- **Job:** inside a robot tool, this carrier is raised by an off-centre screw and lifts a ring outside the housing. Heights are from the housing floor.
- **Guides:** three 8 mm rods at radius 46 mm (0, 120, 240°), with bushes 10 mm outside and 8 mm long.
- **Screw nut:** at radius 40 mm, 60°. It has a 15 mm pilot and two M4 screws 27 mm apart, square to the radius. Its seat is at 12 mm when fully down.
- **Ring:** hangs on three lugs, each with an M3 screw at radius 66 mm in line with the rods, and a 20 mm wide face at radius 73 mm. The lugs' seats are level with the nut's.
- **Room:** 127 mm bore, with 48 mm slots at the rods' angles. A 65 mm drum, flattened to 30.5 mm from the axis toward the screw, passes through the middle. On the floor stand 32 screw heads, 3 mm high, at radii 53.5 and 60 mm.
- **Travel:** 25 mm, from the floor up to 14 mm collars on the rods at 69 mm.
- **Load:** 2,000 N at the nut; the ring pulls centrally.
- **Number:** two a year.

The nut pushes 40 mm off-centre, so the carrier is tilted by 2,000 × 0.04 = 80 N m. An 8 mm plate has room for only one short bush on each rod. I therefore mill plate and three 40 mm columns from one block of 6061-T6. With a bush at each end of a column, their centres are 32 mm apart, and each takes 80 / (3 × 0.032) = 833 N, or 13 MPa on its 8 × 8 mm.

The column tops meet the collars at the upper end of travel. At the lower end, a 4 mm heel round the screw lands on the floor. It is in line with the screw, so the stop doesn't tilt the carrier, and it keeps the plate 1 mm above the screw heads.

Three 30 mm spokes pass through the slots and end at radius 72.9 mm, just short of the lugs' faces, which keeps the lugs square. The middle is open to 33 mm radius, with a flat at 31 mm toward the nut, 0.5 mm clear of the drum.

The part in CadQuery (millimetres):

```python
"""Lift spider. Z = 0 is the plate's underside, 4 mm above the housing floor when fully down; BASE_Z and SPIDER_Z are heights in the whole tool."""

import math
import cadquery as cq

LEAD = 0.3  # lead-in chamfers
BASE_Z = 36
FLOOR_T = 6
SLOT_AS = (0, 120, 240)
LIFT_DOWN = 15
RING_IN = 73
LUG_SCREW_R = 66
SPIDER_Z, SPIDER_T, HUB_OUT, SPOKE_W, COLUMN_W, COLUMN_T, COLUMN_H = 61, 8, 52, 30, 28, 18, 40
HEEL_D, HEEL_H = 17.5, SPIDER_Z - LIFT_DOWN - BASE_Z - FLOOR_T  # the lift's lower stop
LIFT_A, LIFT_R = 60, 40  # the lift screw
PLATE_FLAT = 30.5
DRUM_R = 32.5
DRUM_GAP = 0.5
GUIDE_R = 46
GUIDE_BUSH_D = 10
NUT_PILOT_D = 15
NUT_SPAN = 27


def polar(r, a):
    return (r * math.cos(math.radians(a)), r * math.sin(math.radians(a)))


def turned(point, a):
    (x, y), (c, s) = point, polar(1, a)
    return (x * c - y * s, x * s + y * c)


LIFT_AT = polar(LIFT_R, LIFT_A)
GUIDES = [polar(GUIDE_R, a) for a in SLOT_AS]
NUT_SCREWS = [turned((LIFT_R, s * NUT_SPAN / 2), LIFT_A) for s in (-1, 1)]
LUG_SCREWS = [polar(LUG_SCREW_R, a) for a in SLOT_AS]


def spider_plate():
    plate = cq.Workplane("XY").circle(HUB_OUT).extrude(SPIDER_T)
    spoke = cq.Workplane("XY").box(RING_IN - 0.1, SPOKE_W, SPIDER_T, centered=(False, True, False))
    for a in SLOT_AS:
        plate = plate.union(spoke.rotate((0, 0, 0), (0, 0, 1), a))
    plate = (
        plate.edges("|Z")
        .filter(lambda e: math.hypot(e.Center().x, e.Center().y) < HUB_OUT + 1)
        .fillet(9)
    )

    # the middle opening, with its flat towards the lift screw
    r, flat = DRUM_R + DRUM_GAP, PLATE_FLAT + DRUM_GAP
    half = math.sqrt(r**2 - flat**2)
    opening = (
        cq.Workplane("XY")
        .moveTo(flat, half)
        .threePointArc((-r, 0), (flat, -half))
        .close()
        .extrude(SPIDER_T)
        .rotate((0, 0, 0), (0, 0, 1), LIFT_A)
    )
    return plate.cut(opening)


columns = (
    cq.Workplane("XY")
    .polarArray(GUIDE_R, 0, 360, len(SLOT_AS))
    .slot2D(COLUMN_W, COLUMN_T, 90)
    .extrude(COLUMN_H)
)
heel = cq.Workplane("XY").center(*LIFT_AT).circle(HEEL_D / 2).extrude(-HEEL_H)

spider = (
    spider_plate()
    .union(columns)
    .union(heel)
    .copyWorkplane(cq.Workplane("XY", origin=(0, 0, SPIDER_T)))
    .pushPoints(NUT_SCREWS)
    .hole(4)
    .pushPoints(LUG_SCREWS)
    .hole(3)
    .pushPoints([LIFT_AT])
    .cskHole(NUT_PILOT_D, NUT_PILOT_D + 2 * LEAD, 90)
)

# guide bush bores, with a lead-in at both ends
spider = (
    spider.copyWorkplane(cq.Workplane("XY", origin=(0, 0, COLUMN_H)))
    .pushPoints(GUIDES)
    .hole(GUIDE_BUSH_D)
    .edges("%CIRCLE")
    .filter(lambda e: abs(e.radius() - GUIDE_BUSH_D / 2) < 1e-4)
    .chamfer(LEAD)
)

result = spider
```
